- Top half of a target drone's body, from the nose joint at station 370 (mm aft of the nose tip) to the tail at 1,835. Heights are from the seam with the lower half.
- Inside: oval frames, 206 mm wide at the seam and 90 mm high over most of the length.
- Three lids, 349 x 159 mm with 24.5 mm corners, centred on top at 650, 1,060 and 1,550.
- Cooling air enters each side aft of 1,680, up to 36 mm high.
- Both sides, 31 mm up: 10 mm rods at 497 and 575, and a 10 mm turning shaft at 604, swept 10°.
- Starboard, 26 mm up: 20 mm switches at 705, 745 and 785; M10 fuel valve at 1,226. On top: M10 aerial socket at 858.
- Nose joint: four M4 screws at 388.
- Body bending up to 500 N·m near the wing, in a 6 g turn. The lower half is about 115 mm deep there.
- Sun at 40 °C; 150 a year.

A large, smooth half-oval at 150 a year suits vacuum forming: one cheap tool, and minutes per piece. The section is widest at the seam and only narrows upward, so it leaves the tool freely. ABS forms well, bonds to the frames and takes paint, which also shields it from the sun.

The wall is 2 mm after forming, which takes a 3 mm sheet: the arch is about 320 mm round on a base of 210 mm, so the sheet thins by a third on average. The critical place is beside the middle lid, where only the side walls remain, about 66 mm high each. Taking 500 N·m over a lever of about 0.12 m to the belly gives 4.2 kN on 264 mm², or 16 MPa. ABS holds about 40 MPa at room temperature, but in the sun at 40 °C the skin can reach about 70 °C, where it holds roughly 25 MPa. That still carries the load, with a factor of about 1.6 where the wall is a full 2 mm. Over a raised tool the side walls would thin most, so the tool is a hollow one. The first pieces are to be measured beside the middle lid: at 1.6 mm the stress is 20 MPa, and the factor only about 1.3.

The openings are routed after forming. Those for the lids are 350 x 160 mm with 25 mm corners, which leaves a 0.5 mm gap all round and avoids sharp corners where cracks start. The air inlets have 8 mm corners. Holes are drilled last: 10.5 mm for the fixed rods, and 12 mm for the shaft so that it turns without touching.

CAD program (CadQuery, mm):

```python
"""Upper shell."""

import math
import cadquery as cq

PORT, STARBOARD = -1, 1
SIDES = (PORT, STARBOARD)
SEAM = 0.18
CLEAR = {3: 3.4, 4: 4.5, 5: 5.5, 6: 6.6}  # clearance holes
HULL = [(8, 12, 12, 12, 2, 2), (20, 20, 19, 19, 2, 2), (50, 37, 34, 32, 2, 2.1), (100, 58, 53, 49, 2, 2.2), (170, 80, 72, 67, 2.1, 2.3),
        (270, 99, 87, 81, 2.2, 2.4), (370, 105, 92, 85, 2.3, 2.4), (460, 105, 92, 85, 2.3, 2.4), (700, 105, 92, 87, 2.3, 2.6), (860, 105, 92, 97, 2.3, 3.2),
        (990, 105, 92, 111, 2.3, 3.7), (1160, 105, 92, 117, 2.3, 3.8), (1320, 105, 92, 117, 2.3, 3.8), (1735, 105, 92, 107, 2.3, 3.8), (1790, 102, 89, 104, 2.3, 3.7),
        (1835, 94, 80, 101, 2.3, 3.5)]
NOSE_JOINT = 370
TAIL = HULL[-1][0]
SHELL = 2
BELLY_DRAFT = 2.6
NOSE_SCREW_X, UPPER_NOSE_SCREWS = 388, (0.04, 0.23, 0.77, 0.96)  # ahead of the nose frame
HATCH_X = (650, 1060, 1550)
HATCH = (350, 160)
HATCH_R = 25
AERIAL_X, AERIAL_THREAD, PANEL_PLAY = 858, 10, 0.2
FILLER_X, FILLER_Z, FILLER_THREAD = 1226, 26, 10  # fuel valve on the starboard side
SWITCH_X = (705, 745, 785)
SWITCH_Z = 26
SWITCH_HOLE = 20.25
SCALLOP_X = 1680
SCALLOP_HALF = 36
SCALLOP_R = 8
ROOT_Y = 105
PIN_D = 10
CANARD_HINGE_LINE = (605, 95, 10)
CANARD_Z = 31
CANARD_SPAR_X = 497
CANARD_SPAR_D = 10
DOWEL_X = 575
SHAFT_HOLE = 12
X, Y = cq.Vector(1, 0, 0), cq.Vector(0, 1, 0)


def steps(a, b, count):
    return [a + (b - a) * k / count for k in range(count + 1)]


def root_of(f, low, high):
    """Where f changes its sign."""
    sign = f(low) > 0
    for _ in range(30):
        middle = (low + high) / 2
        low, high = (middle, high) if (f(middle) > 0) == sign else (low, middle)
    return low


def eased(rows, x):
    """The row at x, on curves through the given rows that never overshoot them."""
    k = max(0, min(sum(row[0] <= x for row in rows) - 1, len(rows) - 2))

    def rate(i, j):
        return (rows[i + 1][j] - rows[i][j]) / (rows[i + 1][0] - rows[i][0])

    def slope(i, j):
        if i in (0, len(rows) - 1):
            return rate(min(i, len(rows) - 2), j)
        p, q = rate(i - 1, j), rate(i, j)
        return 2 * p * q / (p + q) if p * q > 0 else 0

    h = rows[k + 1][0] - rows[k][0]
    t = (x - rows[k][0]) / h
    return [(1 + 2 * t) * (1 - t) ** 2 * rows[k][j] + t * (1 - t) ** 2 * h * slope(k, j) + t * t * (3 - 2 * t) * rows[k + 1][j] + t * t * (t - 1) * h * slope(k + 1, j)
            for j in range(1, len(rows[0]))]


def normal(surface, u, v):
    return (surface(u + 1e-4, v) - surface(u - 1e-4, v)).cross(surface(u, v + 0.05) - surface(u, v - 0.05)).normalized()


def inset(surface, u, v, depth, axis):
    """The point that lies depth under a surface, in the same section across axis."""
    out = normal(surface, u, v)
    flat = out - axis * out.dot(axis)
    return surface(u, v) - flat * (depth / flat.Length ** 2)


def curve(points):
    return cq.Edge.makeSpline(points, parameters=list(range(len(points))))


def band(outer, inner):
    """A wall's section between two curves."""
    return cq.Wire.assembleEdges([curve(outer), cq.Edge.makeLine(outer[-1], inner[-1]), curve(inner[::-1]), cq.Edge.makeLine(inner[0], outer[0])])


def drill(body, holes):
    """Each hole runs from a point, against the direction out."""
    for at, out, d, depth in holes:
        plane = cq.Plane(origin=at, normal=out)
        body = body.cut(cq.Workplane(plane).circle(d / 2).extrude(-depth))
    return body


def hull_surface(turn, x):
    """turn: 0 the starboard seam, 0.5 the crown, 1 the port seam, 1.5 the keel."""
    half, top, depth, n_top, n_bottom = eased(HULL, x)
    c, s = math.cos(turn * math.pi), math.sin(turn * math.pi)
    n, high = (n_top, top) if s >= 0 else (n_bottom, depth)
    r = (abs(c) ** n + abs(s) ** n) ** (-1 / n)
    z = high * r * s
    return cq.Vector(x, (half + min(z, 0) * math.tan(math.radians(BELLY_DRAFT))) * r * c, z)


def hull_arc(x, depth):
    """Points from seam to seam, depth under the skin."""
    points = [inset(hull_surface, t, x, depth, X) for t in steps(0, 1, 24)]
    return [cq.Vector(p.x, p.y, p.z if 0 < k < 24 else 0) for k, p in enumerate(points)]


def turn_at(x, z):
    return root_of(lambda t: hull_surface(t, x).z - z, -0.5, 0.5)


def hull_stations(first, last, count):
    """Stations at even steps along the skin."""
    fine = steps(first, last, 400)
    run = [0]
    for a, b in zip(fine, fine[1:]):
        run.append(run[-1] + (hull_surface(0, b) - hull_surface(0, a)).Length)
    rows = list(zip(run, fine))
    return [eased(rows, s)[0] for s in steps(0, run[-1], count)]


def upper_hull(first, last, count):
    """The wall from one station to another, down to the seam."""
    wall = cq.Solid.makeLoft([band(hull_arc(x, 0), hull_arc(x, SHELL)) for x in hull_stations(first, last, count)])
    below = cq.Workplane("XY", origin=(0, 0, SEAM / 2)).rect(4 * TAIL, 4 * ROOT_Y).extrude(-ROOT_Y)
    return cq.Workplane(obj=wall).cut(below)


def through_shell(x, turn, d):
    out = normal(hull_surface, turn, x)
    return hull_surface(turn, x) + out * 2, out, d, 2 * SHELL + 5


def from_side(x, z, side, d, depth):
    return cq.Vector(x, side * (ROOT_Y + 2), z), Y * side, d, depth


def shaft_hole(side, along):
    """A hole on an elevator's shaft, from a point that far outboard of its root."""
    x, y, sweep = CANARD_HINGE_LINE
    out = cq.Vector(-math.sin(math.radians(sweep)), side * math.cos(math.radians(sweep)), 0)
    return cq.Vector(x, side * y, CANARD_Z) + out * along, out, SHAFT_HOLE, 24


def upper_shell_holes():
    return [*(through_shell(NOSE_SCREW_X, turn, CLEAR[4]) for turn in UPPER_NOSE_SCREWS), through_shell(AERIAL_X, 0.5, AERIAL_THREAD + PANEL_PLAY),
            through_shell(FILLER_X, turn_at(FILLER_X, FILLER_Z), FILLER_THREAD + PANEL_PLAY),
            *(through_shell(x, turn_at(x, SWITCH_Z), SWITCH_HOLE) for x in SWITCH_X),
            *(from_side(x, CANARD_Z, side, d + 0.5, 20) for x, d in ((CANARD_SPAR_X, CANARD_SPAR_D), (DOWEL_X, PIN_D)) for side in SIDES),
            *(shaft_hole(side, 15) for side in SIDES)]


BODY_SECTIONS = 96

hatches = (
    cq.Workplane("XY", origin=(0, 0, CANARD_Z))
    .pushPoints([(x, 0) for x in HATCH_X])
    .rect(*HATCH)
    .extrude(ROOT_Y)
    .edges("|Z")
    .fillet(HATCH_R)
)
scallops = (
    cq.Workplane("XY", origin=(TAIL, 0, 0))
    .box(2 * (TAIL - SCALLOP_X), 4 * ROOT_Y, 2 * SCALLOP_HALF)
    .edges("|Y")
    .fillet(SCALLOP_R)
)

shell = upper_hull(NOSE_JOINT, TAIL, BODY_SECTIONS).cut(hatches).cut(scallops)
result = drill(shell, upper_shell_holes())
```
